A vertical steering pin turns in taper bearings inside a fixed housing. The housing's top is open, and warehouse dust must stay out of the grease.

- Datum: the housing's top face, 80 mm across, with a 62 mm bore.
- In the bore, the outer bearing ring ends 11 mm below the face, and the inner one, 44 mm across, 8 mm below.
- A slotted nut of 38 mm diameter rises 2 mm above the face. The pin is 25 mm thick up to 6 mm above it, then a 20 mm neck.
- A circlip on the neck, its underside 14.5 mm above the face, keeps the part from lifting.
- The pin swings through 105 degrees; the part stays with the housing.
- It comes off by hand for bearing adjustment.
- Quantity: 300 a year.

The pin turns slowly inside a part that stands still, so I want a material that can touch steel dry. Black acetal does, and at this quantity it is turned from rod without a mould.

A spigot of 61.7 mm reaches 7 mm into the 62 mm bore. It is a loose fit, so the cap lifts off by hand once the circlip is off, and it ends 4 mm above the outer bearing ring. A 70 mm shoulder rests on the housing's face.

The inside is 54 mm wide and 10 mm high above the face, which clears the nut all round and the pin's thick part by 4 mm. The roof is 4 mm thick. Its hole of 20.6 mm leaves 0.3 mm round the neck: a narrow gap for dust, but no rubbing seal. The top stands at 14 mm, so the circlip holds it with 0.5 mm of play and never clamps it.

CAD program (CadQuery, mm):

```python
"""Dust cap."""

import cadquery as cq

# (radius, z)
profile = [(27, -7), (30, -7), (30.85, -6), (30.85, 0), (35, 0), (35, 12), (33, 14), (10.3, 14), (10.3, 10), (27, 10)]

result = cq.Workplane("XZ").polyline(profile).close().revolve(360, (0, 0, 0), (0, 1, 0))
```
